Design the load deck of a driverless warehouse carrier. Positions are in mm from its centre, x forward.

- Six 30 mm steel pillars with M10 threads carry it at x = 0 and ±350, y = ±162. A steel beam backs the line between the middle pair.
- Up to 1,200 kg stands over the pillars or on that line.
- A rack of 233 kg, loaded, has four feet at x = ±385, y = ±251. Each has two M6 screws, 56 apart along x, driven from above.
- A mast at x = −437 takes four M6 screws from below, at y = ±55 and ±102, and a cable in a 20 mm grommet at y = 78.
- The battery and those electronic units that lie within |x| = 42 to 305 and |y| = 245 must lift out upward.
- Covers and sensor brackets fix to it with M5 screws.
- From below, it takes eight M4 standoffs that carry a ceiling, and the M4 screws of eight cable clips.
- The three screws of each of two scanners under it are reached from above, through 10 mm holes.

It must fit inside 979 × 699 with 119 corners. Keep it light. 300 a year.

Heavy loads go straight down into the pillars or the beam, so the plate itself mainly carries the rack. Each foot brings 571 N, 89 mm outside a pillar. Across the 163 mm of plate left beside the pillar's hole, 10 mm aluminium sees 571 × 89 / 2,720 mm³ = 19 MPa.

6061-T6 at that thickness weighs 10.6 kg, against 31 kg for steel. It also gives the rack's M6 screws 10 mm of thread and leaves depth to sink the heads of the brackets' M5 screws.

Two openings of 280 × 496 mm, centred at x = ±175, clear those units. Between them stays a 70 mm strip, right over the steel beam. The outline is 978 × 698 mm.

The plate is laser-cut, then drilled, countersunk and tapped in a jig, since its many small holes must meet parts from several neighbours.

The model, in CadQuery:

```python
"""Deck."""

import math

import cadquery as cq

SIDES = (-1, 1)  # right, left
CLEAR = {3: 3.4, 4: 4.5, 5: 5.5, 6: 6.6, 8: 9, 10: 11}  # ISO 273 medium
SINK = 2.24  # ISO 10642 head over thread diameter
BODY_L, BODY_W, BODY_R = 1000, 720, 130
SIDE_RIM_HOLES = [(x, -312) for x in (-290, -90, 90, 290)]  # inside the rack's rails
END_RIM_HOLES = [(451, s * y) for s in SIDES for y in (125, 256)]  # inside the rack's rails, clear of the mast
CEILING_HOLES = [(s * x, t * y) for s in SIDES for t in SIDES for x, y in ((190, 315), (440, 150))]
PILLAR_X = 350
PILLAR_Y = 162
PILLARS = [(x, s * PILLAR_Y) for x in (-PILLAR_X, 0, PILLAR_X) for s in SIDES]
DECK_T, DECK_INSET = 10, 11
SERVICE_PITCH = 350
SERVICE_OPENING = (280, 496, 15)
LID_LAP = 12
POST_Y = 340
FOOT_X = 385
JOINT_REACH = 68
SADDLE_W = 40
SADDLE_PITCH = 56
MAST_X = -437
PORT_YS = (55, 102)
MAST_WAY_Y = 78
MAST_WAY_D = 20
SCANNER_AT = (434, 294)
SCANNER_HOLES, SCANNER_DECK_HOLES = ((18, 0), (-14, -18), (-14, 18)), ((-52, 0), (-76, 0))
ACCESS_D = 10
BRACKET_HOLES = ((-32, -24), (32, -24))
STOP_X = 467
EYE_Y = 342
LOOM_X, LOOM_YS, LOOM_Y, LOOM_XS = 380, (90, -90), 262, (230, 60)
LOOM_SCREW_AT = 13
FOOT_Y = POST_Y - JOINT_REACH - SADDLE_W / 2 - 1  # next to the rack's pipe joints, which stop it sideways


def grid(dx, dy):
    return [(s * dx / 2, t * dy / 2) for s in SIDES for t in SIDES]


def pair(dx):
    return [(s * dx / 2, 0) for s in SIDES]


def on(places, points):
    """The points of a pattern at each of the places."""
    return [(px + x, py + y) for px, py in places for x, y in points]


def both(points):
    """The points, and the same points half a turn round the body."""
    return points + [(-x, -y) for x, y in points]


def turned(points, angle):
    c, s = math.cos(math.radians(angle)), math.sin(math.radians(angle))
    return [(c * x - s * y, s * x + c * y) for x, y in points]


STOP_NUTS = both([(STOP_X + z, x) for x, z in BRACKET_HOLES])
EYE_NUTS = both([(x, EYE_Y + z) for x, z in BRACKET_HOLES])
SCANNER_NUTS = both(on([SCANNER_AT], turned(SCANNER_DECK_HOLES, 90)))  # the brackets' flanges lie along the ends, between the rack's cross pipes
LIDS = pair(SERVICE_PITCH)
LID_HOLES = grid(160, SERVICE_OPENING[1] + 2 * LID_LAP)
LOOM_HOLES = both(
    [(LOOM_X + LOOM_SCREW_AT, y) for y in LOOM_YS] + [(x, -LOOM_Y - LOOM_SCREW_AT) for x in LOOM_XS]
)
FEET = grid(2 * FOOT_X, 2 * FOOT_Y)
MAST_PORTS = [(MAST_X, s * y) for y in PORT_YS for s in SIDES]


def rounded_plate(length, width, radius):
    return (
        cq.Workplane("XY")
        .box(length, width, DECK_T, centered=(True, True, False))
        .edges("|Z")
        .fillet(radius)
    )


deck = rounded_plate(BODY_L - 2 * DECK_INSET, BODY_W - 2 * DECK_INSET, BODY_R - DECK_INSET)
for x, y in LIDS:
    deck = deck.cut(rounded_plate(*SERVICE_OPENING).translate((x, y, 0)))

deck = (
    deck.faces(">Z").workplane(origin=(0, 0, 0))
    .pushPoints(CEILING_HOLES + LOOM_HOLES).hole(4)
    .pushPoints(both(SIDE_RIM_HOLES + END_RIM_HOLES) + on(LIDS, LID_HOLES)).hole(5)
    .pushPoints(on(FEET, pair(SADDLE_PITCH))).hole(6)
    .pushPoints(PILLARS).hole(CLEAR[10])
    .pushPoints(MAST_PORTS).hole(CLEAR[6])
    .pushPoints([(MAST_X, MAST_WAY_Y)]).hole(MAST_WAY_D)
    # for the scanners' screws and their key; the end rims cover them
    .pushPoints(both(on([SCANNER_AT], turned(SCANNER_HOLES, 45)))).hole(ACCESS_D)
    .pushPoints(STOP_NUTS + EYE_NUTS + SCANNER_NUTS).cskHole(CLEAR[5], SINK * 5, 90)
)

result = deck
```
